This case covers the gears that drive a vacuum robot's brush roller. A plate closes it with a flat joint; count heights outward from that joint, and lengths from the roller's axis toward the motor. Round that axis the plate carries a bearing in a ring 21 mm across and 3.5 mm high.

- Output gear at 0: radius 10.2 mm, 4.05 to 7.35 mm high. Its stub runs in a 683 bearing, 7 mm across, from 5.4 to 8.4 mm. Round the bearing the gear is hollow, 10.2 mm across and down to 5.1 mm.
- Idler at 19.2 mm: same radius and heights.
- Double gear at 33.6 mm: radius 11.4 mm up to 3.5 mm, its pinion up to 7.3 mm.
- Motor pinion at 48 mm: radius 4.2 mm. The motor's two screws stand 8 mm to each side of it, with heads 5 mm across and 2 mm high.

Idler and double gear turn on 2 mm pins, 10 mm long, that start 1.0 mm deep in the plate and end at 9.0 mm. Screws of 2.6 mm pass through case and plate into the brush housing at (20, 16) and (17, −16). A third, at (61.7, −9.6), comes from the plate's side.

A wall stands at 9.8 mm. The floor is 17.6 mm below the roller's axis; keep 4 mm off it. A jam gives 0.15 N·m at the roller. Keep dust out and grease in. Yearly: 100,000.

The space is 9.8 mm deep and the gears already reach 7.35 mm, so little is left for walls and bearings. Glass-filled nylon holds the shaft centres in a moulding with 1.6 mm walls.

The outline wraps the train closely. Its radius is 13.3 mm at the roller, which stays 4.3 mm off the floor, 13.7 mm at the larger double gear and 12.4 mm at the motor.

The outer face is at 9.3 mm. Only where a pin or the bearing needs depth does a small boss stand 0.3 mm further out. The bearing slides into a 7.02 mm seat with a sleeve round it, and a shallow recess behind keeps its inner ring free.

In a jam the teeth carry 0.15/0.0096 = 16 N, and the idler's pin twice that. The case takes about 22 N of it, roughly 10 MPa in the pin's seat, which is short but blind.

Three lugs stand outside the gear space. Two let the long screws through with sunk heads; the third has a cored hole and holds the drive together before it is fitted.

Nothing inside may hold the case off its plate, or the joint lets dust in. Standard 10 mm pins can be 0.25 mm too long and would hold it 0.1 mm open, so the pins are ordered 9.9 to 10.0 mm long. Their seats end at 9.15 mm: that leaves at least 0.15 mm of play, where plate and case can each be 0.05 mm off, and 0.45 mm of wall behind the pins. At the bearing the gear can be 0.05 mm off as well, 0.15 mm in all, so its seat ends at 8.6 mm, 0.2 mm beyond the bearing, with 0.7 mm of wall behind the recess.

CAD program (FreeCAD, mm):

```python
"""Roller gear case. z = 0 is the plate's far face; the joint lies at z = 1.5, so heights here are 1.5 more than those counted from the joint."""

import math
import FreeCAD as App
import Part
from FreeCAD import Vector


def polar(r, angle, at=(0, 0)):
    return (at[0] + r * math.cos(math.radians(angle)), at[1] + r * math.sin(math.radians(angle)))


DRAFT = 0.6  # on the moulded walls; the seats of pins and bearing are straight
PILOT = {2.2: 1.75, 2.6: 2.1, 2.9: 2.3}  # cored holes for tapping screws
PASS = {2.2: 2.5, 2.6: 2.9, 2.9: 3.2}  # their clearance holes
MOTOR_SEAT = 1.5
GEAR_PIN_D = 2
GEAR_PIN_SEAT = GEAR_PIN_D + 0.02
HOOD_X = (-80.7, 74.6)
ROLLER_U = [0, 19.2, 33.6, 48]  # output, idler, compound gear and motor along the gear case
ROLLER_CASE_X = -91.5
ROLLER_CASE_R = 13.3
ROLLER_PLATE_T = MOTOR_SEAT
ROLLER_PIN_Z = (0.5, 10.5)
ROLLER_CASE_SCREWS = [(20, 16), (17, -16), polar(16.7, -35, (ROLLER_U[3], 0))]
STUB_BEARING, STUB_BEARING_Z = (3, 4.3, 7, 3), 6.9  # 683


def narrowing(height, draft=DRAFT):
    return height * math.tan(math.radians(draft))


def discs(d, places, z0, z1, draft=0):
    """Round prisms from z0 to z1; they have the size d at z0 and narrow by the draft."""
    h, way = abs(z1 - z0), Vector(0, 0, z1 - z0)
    if draft:
        return [Part.makeCone(d / 2, d / 2 - narrowing(h, draft), h, Vector(x, y, z0), way) for x, y in places]
    return [Part.makeCylinder(d / 2, h, Vector(x, y, z0), way) for x, y in places]


def wrap(z, *circles):
    """The outline of a band round circles (centre, radius), given anticlockwise."""
    ways = [math.degrees(math.atan2(q[1] - p[1], q[0] - p[0]) - math.acos((r - s) / math.dist(p, q))) for (p, r), (q, s) in zip(circles, [*circles[1:], circles[0]])]
    arcs = []
    for (p, r), before, after in zip(circles, [ways[-1], *ways], ways):
        angles = (before, before + (after - before) % 360 / 2, after)
        arcs.append([Vector(*polar(r, angle, p), z) for angle in angles])
    edges = []
    for arc, following in zip(arcs, [*arcs[1:], arcs[0]]):
        edges.append(Part.Arc(*arc).toShape())
        edges.append(Part.LineSegment(arc[2], following[0]).toShape())
    return Part.Wire(edges)


def cored(d, places, z0, z1):
    """Cores holes that narrow by the draft from z0 to z1, and have the size d in the middle."""
    return discs(d + narrowing(abs(z1 - z0)), places, z0, z1, DRAFT)


def lead_in(d, places, z, way):
    """Chamfers the mouths of holes that open at z, upward (way = 1) or downward (-1)."""
    return [Part.makeCone(d / 2 + 0.3, d / 2 - 0.1, 0.4, Vector(x, y, z), Vector(0, 0, -way)) for x, y in places]


def roller_case_outline(t, z):
    waist = ((ROLLER_U[2], 0), ROLLER_CASE_R + 0.4 - t)
    return wrap(z, ((0, 0), ROLLER_CASE_R - t), waist, ((ROLLER_U[3], 0), 12.4 - t), waist)


def roller_case_block(t, z0, z1):
    return Part.makeLoft([roller_case_outline(t, z0), roller_case_outline(t + narrowing(z1 - z0), z1)], True, True)


def roller_case_lugs(z0, z1):
    roots = [*((u, 0.8 * v) for u, v in ROLLER_CASE_SCREWS[:2]), polar(11.5, -35, (ROLLER_U[3], 0))]
    low, high = 1.6, 1.6 - narrowing(z1 - z0)
    section = Part.Face(Part.makePolygon([Vector(0, -low, z0), Vector(0, low, z0), Vector(0, high, z1), Vector(0, -high, z1), Vector(0, -low, z0)]))
    lugs = []
    for p, root in zip(ROLLER_CASE_SCREWS, roots):
        lug = discs(5.6, [(0, 0)], z0, z1, DRAFT)[0]
        lug = lug.fuse(section.extrude(Vector(math.dist(p, root), 0, 0))).removeSplitter()
        lug.rotate(Vector(0, 0, 0), Vector(0, 0, 1), math.degrees(math.atan2(root[1] - p[1], root[0] - p[0])))
        lug.translate(Vector(*p, 0))
        lugs.append(lug)
    return lugs


top = HOOD_X[0] - ROLLER_CASE_X
case = roller_case_block(0, ROLLER_PLATE_T, top)
case = case.makeChamfer(0.8, [e for e in case.Edges if e.BoundBox.ZMin > top - 0.01])
case = case.fuse(roller_case_lugs(ROLLER_PLATE_T, top - 2.6)).removeSplitter()
case = case.cut(discs(5.3, ROLLER_CASE_SCREWS[:2], top - 2.6, top, -DRAFT)).removeSplitter()
case = case.cut(cored(PASS[2.6], ROLLER_CASE_SCREWS[:2], top - 2.6, ROLLER_PLATE_T))
case = case.cut(cored(PILOT[2.6], ROLLER_CASE_SCREWS[2:], top - 2.6, ROLLER_PLATE_T))

basin = roller_case_block(1.6, ROLLER_PLATE_T, top - 1.6)
basin = basin.makeFillet(0.8, [e for e in basin.Edges if e.BoundBox.ZMin > top - 1.6 - 0.01])
case = case.cut(basin).removeSplitter()

pins = [(u, 0) for u in ROLLER_U[1:3]]
stub = [(0, 0)]
outer, seat = STUB_BEARING[2], STUB_BEARING_Z + STUB_BEARING[3] + 0.2  # with end play, so that the bearing can't hold the joint open
case = case.fuse(discs(4.4, pins, top, top + 0.3) + discs(outer, stub, top, top + 0.3)).removeSplitter()
case = case.fuse(discs(4.4, pins, top - 1.6, top - 1.8)).removeSplitter()
case = case.fuse(discs(outer + 2.4, stub, top - 1, STUB_BEARING_Z + 0.1, DRAFT)).removeSplitter()
case = case.cut(discs(outer + 0.02, stub, STUB_BEARING_Z, seat))  # the stub's ball bearing slides in
case = case.cut(discs(outer - 1.4, stub, seat, seat + 0.3))  # and its inner ring runs clear
case = case.cut(discs(GEAR_PIN_SEAT, pins, 0, ROLLER_PIN_Z[1] + 0.15))  # end play for pins 9.9 to 10.0 long
case = case.cut(lead_in(GEAR_PIN_SEAT, pins, top - 1.8, -1))
case = case.cut(lead_in(outer, stub, STUB_BEARING_Z + 0.1, -1))

result = case.removeSplitter()
Part.show(result)
```
